- Carries the battery of a mobile robot between two chassis walls, and ties those walls together.
- The battery weighs 19 kg and measures 180 mm across, 305 mm long and 210 mm high. It slides in from the rear.
- Datum: the bulkhead that the battery stops against; heights above the floor.
- The walls' inner faces are 200 mm apart and end 338 mm behind the bulkhead.
- The battery's underside must lie 95 mm up.
- Each wall has 5.1 mm holes 20 and 68 mm back, 132 mm up. It has four more at 218 and 278 mm back, 115 and 135 mm up, shared with a castor bracket outside.
- Each castor can push up with 420 N. It swivels 38 mm outside the wall's inner face and its wheel trails by 30 mm, so the push can act 68 mm outside that face. Its bracket is 84 mm long.
- Indoor use; 100 a year.

A flat floor with a flange up each wall does both jobs, so the tray is laser-cut and bent twice from 3 mm 5052, an alloy that bends without cracking.

Over the flanges it is 200 mm wide, to fit between the walls. The bends have a 4 mm inside radius, which leaves 186 mm of truly flat floor. The 180 mm battery thus sits flat, 3 mm clear of each radius.

The flanges are 55 mm high and so reach 12 mm above the top row of holes. Six 5.1 mm holes in each match the walls. At the castors, one rivet passes through bracket, wall and tray, so the tray stiffens the wall where the castor pushes.

The tray is 330 mm long and starts 2 mm behind the bulkhead. Across the walls the battery bends it with 186 × 0.186 / 8 = 4.3 N m, or under 10 MPa. The castors bend it more, with up to 420 × 0.068 = 29 N m each when the wheel is swung outward. If only the 84 mm of floor beside a bracket took that, it would see 28 600 / (84 × 3.04² / 6) = 221 MPa, or some 230 with the battery; 5052-H32 yields at about 190. Even then it wouldn't fold, which takes 190 × 84 × 3.04² / 4 = 36 900 N mm, or 37 N m, but it could keep a slight bend. It stays below yield if at least 103 mm of the floor's 330 mm share the load. Flange and wall should spread it that far, but this is still to be shown on a first tray: with 420 N under a wheel swung outward, no bend may remain. The rear is left open for the battery.

The part in CadQuery (millimetres):

```python
"""Battery tray. y points forward, and y = 0 lies 28 mm behind the bulkhead; z = 0 is the tray's underside, 92 mm above the robot's floor level."""

import cadquery as cq

SHEET = 3.04
BEND_RADIUS = 4
RIVET_HOLE = 5.1
TRAY_Z = 92
WALL_IN = 100
WALL_REAR = -310
BULKHEAD_Y = 28
TRAY_LIP_Z = 147
TRAY_RIVETS = [(-40, 132), (8, 132)]
CASTOR_Y = {"rear": -220, "front": 232}
CASTOR_RIVETS = [(y, z) for y in (-30, 30) for z in (115, 135)]


def trough(width, start, end, bottom, top, radius):
    """A block along y with its two lower edges rounded."""
    return (
        cq.Workplane("XY", origin=(0, start, bottom))
        .box(width, end - start, top - bottom, centered=(True, False, False))
        .edges("|Y and <Z")
        .fillet(radius)
    )


def tray_between_walls(start, end, height, rivets, z):
    """A floor on z = 0 with a flange up each wall; the rivets are (y, z) on the robot, whose height z the floor has."""
    outside = trough(2 * WALL_IN, start, end, 0, height, BEND_RADIUS + SHEET)
    inside = trough(2 * (WALL_IN - SHEET), start, end, SHEET, height, BEND_RADIUS)
    holes = (
        cq.Workplane("YZ")
        .pushPoints([(y, at - z) for y, at in rivets])
        .circle(RIVET_HOLE / 2)
        .extrude(WALL_IN + 1, both=True)
    )
    return outside.cut(inside).cut(holes)


def castor_rivets(end):
    return [(CASTOR_Y[end] + y, z) for y, z in CASTOR_RIVETS]


result = tray_between_walls(
    WALL_REAR + 6, BULKHEAD_Y - 2, TRAY_LIP_Z - TRAY_Z, TRAY_RIVETS + castor_rivets("rear"), TRAY_Z
)
```
